The end link of a robotic index finger bends up to 92° and presses objects against the thumb; its tip lies 46 mm beyond its hinge, and the link before it has a 45° bevel under that hinge, starting 1.3 mm from it. With that hinge as datum (z to the tip, y to the back), a flexible strip 1.2 mm thick, centred on y 0, reaches to z 15.5 and has a rib 1.4 mm wide and 1.5 mm high at z 5.2, where a return spring also ends on an M1.4 screw; two 0.7 mm tendon strands enter at x ±3.2, y -3.4, pull 50 N together and must be clamped here so that their length can be set. A cover over the back, up to z 33.3, is held by an M2 screw at z 17.5, and a soft pad cast on the palm side, from z 11.3 up to the tip, takes 3.9 N at z 38. Yearly need: 150, for indoor use.

I print the link in PLA lying down, so the tendon pulls along the layers. A 45° bevel under the hinge lets it close. With the bevel of the link before, that makes 90°; as both start 1.3 mm from the hinge, 1 mm is then still open between them, and the last 2° take 0.5 mm of it at the skin.

The strip lies in a recess, with its rib squeezed into a 1.2 mm groove. A 3.6 mm stud stands through it for the spring screw.

Both strands run past the cover screw to one M2 screw at z 23.3. Its well is 7.8 x 5.6 mm and 2.3 mm deep, enough for two turns of each strand under the head, pressed flat to 0.5 mm each, so slack is taken up there. The cover hides it.

The pad is pulled sideways in a pinch, so it is locked on by shape. A dovetail ridge 9.6 mm wide at the root runs to z 28.3 and also gives the two M2 inserts their depth. A narrower one, 5 mm at the root, goes on to 3.3 mm short of the tip. Three arches through it, 3 mm wide, let the pad material close into loops, so it cannot peel off without tearing.

The model, in CadQuery:

```python
"""Index distal phalanx."""

from math import cos, dist, pi, radians, sin, sqrt, tan
import cadquery as cq

FIT = 0.2  # room between printed pieces
SEAM = 0.1  # room beyond the end of the ligament
TIGHT = 0.2  # how much a ligament is squeezed by its grooves, studs and covers
INSERT_D, INSERT_L = 3, 4  # heat-set insert M2
SPRING_PILOT = 1.15
TENDON_BORE = 1.4
BORE_BEND_R = 6
LIP_R = 1
LENGTH, STRANDS = 46, (-3.2, 3.2)
FINGER_W = 19
JOINT_H = 8.3
END_DEPTH = 9.2
NAIL = 12.5  # the tip beyond the distal cover
MITRE_GAP, MITRE_LAND = 1.3, 0.5  # from a hinge to where the bevels start, and their blunt edge
PAD_DEPTH = 4.6
PAD_FROM = 11.3
PAD_R = 5
RIDGE_W, RIDGE_DEPTH, RIDGE_END, DOVETAIL = 9.6, 7.2, 28.3, 15  # the ridge under a pad: its root, its face, its end in a distal link, and how its flanks lean out
TIP_KEY_W, TIP_KEY_H, TIP_KEY_SHORT = 5, 2.5, 3.3  # a narrower ridge runs on to just short of the fingertip
LOOP_R, LOOP_PITCH, LOOP_END = 1.5, 4.6, 3.2  # arches across it, through which the urethane closes into loops
JOINT_DEPTH = 3.4
LIG_T = 1.2
FACE = LIG_T / 2
RIB_AT, RIB_W, RIB_H = 5.2, 1.4, 1.5
DISTAL_TAB = 15.5
BOSS_D = 6.6
DISTAL_SCREW = 17.5
ANCHOR_AT = 23.3
ANCHOR_WELL_D = 7.8
ANCHOR_WELL_L = 5.6
ANCHOR_HEAD, ANCHOR_TURNS, TURN_PITCH = 0.3, 2, 0.5  # under its head lie two turns of each end, pressed flat
ANCHOR_SEAT = ANCHOR_HEAD - len(STRANDS) * ANCHOR_TURNS * TURN_PITCH  # the floor of the tendon screw's well
HOOK_AT = RIB_AT
HOOK_D = 3.6
HOOK_TOP = 2.6
HOOK_HEAD = 3.9
RING_POINTS = 28


def ring(n_front, n_back):
    """Points round a unit superellipse, from the middle of its back: 2 is an ellipse, 5 nearly square."""
    points = []
    for k in range(RING_POINTS):
        t = pi / 2 + 2 * pi * k / RING_POINTS
        n = n_back if sin(t) > 0 else n_front
        r = (abs(cos(t)) ** n + abs(sin(t)) ** n) ** (-1 / n)
        points.append((r * cos(t), r * sin(t)))
    return points


def blend(places, values, at):
    """A smooth curve through the values that never overshoots them."""
    at = min(max(at, places[0]), places[-1])
    rates = [(v - u) / (b - a) for a, b, u, v in zip(places, places[1:], values, values[1:])]
    slopes = [rates[0], *(2 * p * q / (p + q) if p * q > 0 else 0 for p, q in zip(rates, rates[1:])), rates[-1]]
    k = max(i for i in range(len(rates)) if places[i] <= at)
    h = places[k + 1] - places[k]
    t = (at - places[k]) / h
    return (1 - t) ** 2 * ((1 + 2 * t) * values[k] + t * h * slopes[k]) + t * t * ((3 - 2 * t) * values[k + 1] + (t - 1) * h * slopes[k + 1])


def outline(points):
    closed = [cq.Vector(*p) for p in points + points[:1]]
    return cq.Wire.assembleEdges([cq.Edge.makeSpline(closed, parameters=[float(k) for k in range(len(closed))])])


def skin(rows, section, count):
    """A loft through sections at even steps along the rows."""
    run = [0]
    for a, b in zip(rows, rows[1:]):
        run.append(run[-1] + dist(a, b))
    even = [[blend(run, column, run[-1] * k / (count - 1)) for column in zip(*rows)] for k in range(count)]
    return cq.Workplane(obj=cq.Solid.makeLoft([outline(section(*row)) for row in even]))


def plan(y, z=0):
    """The workplane at y, with x and z as its axes; it faces the palm side."""
    return cq.Workplane("XZ", origin=(0, y, z))


def upright(z, y0, y1, d):
    """A boss or a hole along y."""
    return plan(y1, z).circle(d / 2).extrude(y1 - y0)


def channel(points, run_out=2, bend_r=BORE_BEND_R):
    """A tendon's bore through these points, with round bends, carried on past both ends. It sets out along z."""
    path = [cq.Vector(*p) for p in points]
    path[0] += (path[0] - path[1]).normalized() * run_out
    path[-1] += (path[-1] - path[-2]).normalized() * run_out
    way = cq.Wire.makePolygon(path).fillet(bend_r)
    return cq.Workplane("XY", origin=path[0].toTuple()).circle(TENDON_BORE / 2).sweep(way)


def lip(x):
    """What a strand's mouth loses so that its bore blends into the bevel. In its plane x leaves the bore and y is the side that the tendon bears on."""
    plane = cq.Plane((x, -JOINT_DEPTH, MITRE_GAP + JOINT_DEPTH - FACE), xDir=(0, 0, -1), normal=(-1, 0, 0))
    across = TENDON_BORE / 2 + LIP_R - 0.03
    back = -LIP_R * sqrt(2) - across
    over, rim = 0.3 * sqrt(0.5), (LIP_R + 0.3) * sqrt(0.5)
    return (
        cq.Workplane(plane)
        .polyline([(back, 0), (over, over), (back + rim, across + rim), (back, across)])
        .close()
        .extrude(TENDON_BORE / 2 - 0.1, both=True)
        .cut(cq.Workplane(plane).center(back, across).circle(LIP_R).extrude(TENDON_BORE, both=True))
    )


def mitre():
    """What the link loses on the palm side of its hinge."""
    land, far = ((-FACE - depth, MITRE_GAP + depth) for depth in (MITRE_LAND, 20))
    return (
        cq.Workplane("YZ")
        .polyline([(0, -20), (0, land[1]), land, far, (far[0], -20)])
        .close()
        .extrude(30, both=True)
    )


def rib_groove(z, width):
    """The groove that a ligament's key rib is pressed into."""
    return cq.Workplane("YZ", origin=(0, -FACE, z)).slot2D(2 * (RIB_H + FIT), RIB_W - TIGHT).extrude(width / 2, both=True)


def ridge(width, root, depth, z0, z1):
    """The dovetail that keys a pad to its link."""
    tip = width / 2 + (depth - root) * tan(radians(DOVETAIL))
    return (
        cq.Workplane("XY", origin=(0, 0, z0))
        .polyline([(width / 2, 0), (-width / 2, 0), (-width / 2, -root), (-tip, -depth), (tip, -depth), (width / 2, -root)])
        .close()
        .extrude(z1 - z0)
        .edges("|Z and <Y")
        .fillet(0.6)
    )


def tip_key(z0, z1):
    """The ridge under a pad's tip, standing on y = 0. The urethane runs through its arches, so that the pad can neither peel nor slide off without tearing."""
    last = z1 - LOOP_END
    loops = [(0, last - k * LOOP_PITCH) for k in range(1 + int((last - z0 - LOOP_R - FIT) / LOOP_PITCH))]
    return (
        ridge(TIP_KEY_W, 1, 1 + TIP_KEY_H, z0 - 1, z1)
        .translate((0, 1, 0))
        .cut(cq.Workplane("YZ").pushPoints(loops).circle(LOOP_R).extrude(TIP_KEY_W, both=True))
    )


def pad_room(z0, z1, core_end):
    """The part of a link that is urethane: all beyond the pad's depth, less the ridge that keys it and takes the ends of the insert holes."""
    return (
        cq.Workplane("XY", origin=(0, -16, z0))
        .box(2 * FINGER_W, 16 - PAD_DEPTH, z1 - z0, centered=(True, False, False))
        .edges("|X")
        .fillet(3.5)
        .intersect(plan(0, (z0 + z1) / 2).rect(FINGER_W + FIT, z1 - z0).extrude(20).edges("|Y").fillet(PAD_R))
        .cut(ridge(RIDGE_W, PAD_DEPTH, RIDGE_DEPTH, z0 - 1, core_end))
    )


def distal_pad_room():
    key = tip_key(RIDGE_END, LENGTH - TIP_KEY_SHORT).translate((0, -PAD_DEPTH, 0))
    return pad_room(PAD_FROM, LENGTH + 6, RIDGE_END).cut(key)


def distal_way(x):
    """A strand's way past the cover screw to the tendon screw's well."""
    return [(x, -JOINT_DEPTH, RIB_AT), (x, -JOINT_DEPTH, DISTAL_SCREW - 2.5), (x * 0.9, ANCHOR_SEAT + 0.4, ANCHOR_AT - 1.5)]


def link_section(z, half, mid, back, front):
    return [(half * c, mid + s * (back - mid if s > 0 else front + mid), z) for c, s in ring(2.8, 2.6)]


def distal_skin():
    # z, half width, widest line, back, front
    rows = [(0, 9.4, 0, JOINT_H - 0.2, END_DEPTH), (9, 9.35, 0, 7.3, 9.6), (16, 9.25, 0, 6.4, 11.4), (0.56 * LENGTH, 9.1, 0, 5.2, 9.4), (LENGTH - NAIL, 8.9, -0.3, 4, 10),
            (LENGTH - 7.5, 8.55, -0.8, 3.2, 9.8), (LENGTH - 4, 7.5, -1.4, 2.7, 9), (LENGTH - 1.6, 5.6, -1.8, 2.1, 7.6),
            (LENGTH - 0.4, 3.1, -2, 0.7, 5.4), (LENGTH, 1, -2, -1, 3.1)]
    return skin(rows, link_section, 30)


def make_distal():
    cover_room = cq.Workplane("XY", origin=(0, FACE, -1)).box(2 * FINGER_W, 20 - FACE, LENGTH - NAIL + 1, centered=(True, False, False))
    ligament_room = (
        plan(FACE + 1, SEAM)
        .rect(2 * FINGER_W, 2 * DISTAL_TAB)
        .extrude(LIG_T + 1)
        .cut(upright(DISTAL_SCREW, -FACE - 1, FACE + 2, BOSS_D))
    )
    phalanx = (
        distal_skin()
        .cut(cover_room)
        .cut(ligament_room)
        .cut(mitre())
        .cut(distal_pad_room())
        .cut(rib_groove(RIB_AT, 2 * FINGER_W))
        # a stud stands through the ligament and its key rib, and takes a spring's M1.4 screw
        .union(upright(HOOK_AT, -FACE - RIB_H - 2 * FIT, HOOK_TOP, HOOK_D))
        .cut(upright(HOOK_AT, HOOK_HEAD - 5.6, HOOK_TOP, SPRING_PILOT))
        .cut(upright(DISTAL_SCREW, -5.5, FACE, INSERT_D))
        .cut(plan(FACE, ANCHOR_AT).slot2D(ANCHOR_WELL_D, ANCHOR_WELL_L).extrude(FACE - ANCHOR_SEAT))
        .cut(upright(ANCHOR_AT, ANCHOR_SEAT - INSERT_L - 0.8, ANCHOR_SEAT, INSERT_D))
    )
    for x in STRANDS:
        phalanx = phalanx.cut(channel(distal_way(x))).cut(lip(x))
    return phalanx


result = make_distal()
```
